A window cleaning robot's fan runs in an open-topped housing; this part shuts the top. Origin: the fan's axis at the housing's upper edge.

- The housing is a round room of 39 mm radius with a duct 54 mm wide to each side, ending 41.5 mm from the axis. Its walls are 1.8 mm thick.
- At (±34.5, ±26) it has holes for 2.9 mm thread-forming screws, each in a round spigot 4.8 mm across and 0.8 mm high.
- The impeller, 68 mm across, turns at 22,500 rpm with its top 0.8 mm below the datum. It must never touch.
- Leads pass about 4 mm above the datum.
- It comes off when the impeller needs service.
- 60,000 a year.

With only 0.8 mm over a fast impeller, the lid has to lie flat and stay there. A plain plate, 2 mm thick, does that and leaves room for the leads above. Ribs below would foul the impeller, and ribs above would take the leads' space.

Its outline follows the outside of the housing's walls: 40.8 mm radius, with a tongue over each duct that stops 0.2 mm short of the duct's end. Four round ears of 4.2 mm radius reach the screws.

Under each ear a recess, 4.95 mm wide and 0.9 mm deep, drops over the housing's spigot. The lid finds its place before any screw is in, and rests on the walls instead of the spigots. Four screws make it removable.

It is moulded in ABS and fed in the middle, so the plastic spreads evenly to both sides and the plate warps less.

The part in FreeCAD (millimetres):

```python
"""Fan lid. The housing's upper edge, the brief's datum, lies at z = 64.5 here."""

import FreeCAD as App
import Part
from FreeCAD import Vector
import math

THIN = 1.8  # wall of the inner mouldings
CLEAR_D = 3.4
EAR_T = 2
VOLUTE_TOP_Z = 64.5
VOLUTE_R = 39
OUTLET_HALF_W = 27
VOLUTE_HALF_W = 41.5
VOLUTE_SCREWS = [(s * 34.5, t * 26) for s in (-1, 1) for t in (-1, 1)]
UP = Vector(0, 0, 1)


def tan(angle):
    return math.tan(math.radians(angle))


def posts(places, d, z0, z1, lean):
    """Round bosses or core pins, d across at z0 and narrowing toward z1."""
    high = z1 - z0
    points = [Vector(x, y, z0) for x, y in places]
    if lean:
        return [Part.makeCone(d / 2, d / 2 - high * tan(lean), high, p) for p in points]
    return [Part.makeCylinder(d / 2, high, p) for p in points]


def volute_plate(grow, reach, z0, high):
    # The disc's seam is turned to +y, inside the outlet's rectangle
    disc = Part.makeCylinder(VOLUTE_R + grow, high, Vector(0, 0, z0))
    disc.rotate(Vector(0, 0, 0), UP, 90)
    half_w = OUTLET_HALF_W + grow
    outlet = Part.makeBox(2 * half_w, 2 * reach, high, Vector(-half_w, -reach, z0))
    return disc.fuse(outlet)


top = VOLUTE_TOP_Z + EAR_T
plate = volute_plate(THIN, VOLUTE_HALF_W - 0.2, VOLUTE_TOP_Z, EAR_T)

# The ears' seams face inward, inside the disc
ears = []
for x, y in VOLUTE_SCREWS:
    ear = Part.makeCylinder(4.2, EAR_T, Vector(x, y, VOLUTE_TOP_Z))
    if x > 0:
        ear.rotate(Vector(x, y, 0), UP, 180)
    ears.append(ear)

lid = plate.multiFuse(ears).removeSplitter()
for pin in posts(VOLUTE_SCREWS, CLEAR_D, VOLUTE_TOP_Z, top, 0) + posts(VOLUTE_SCREWS, 4.95, VOLUTE_TOP_Z, VOLUTE_TOP_Z + 0.9, 5):
    lid = lid.cut(pin)

result = lid
Part.show(result)
```
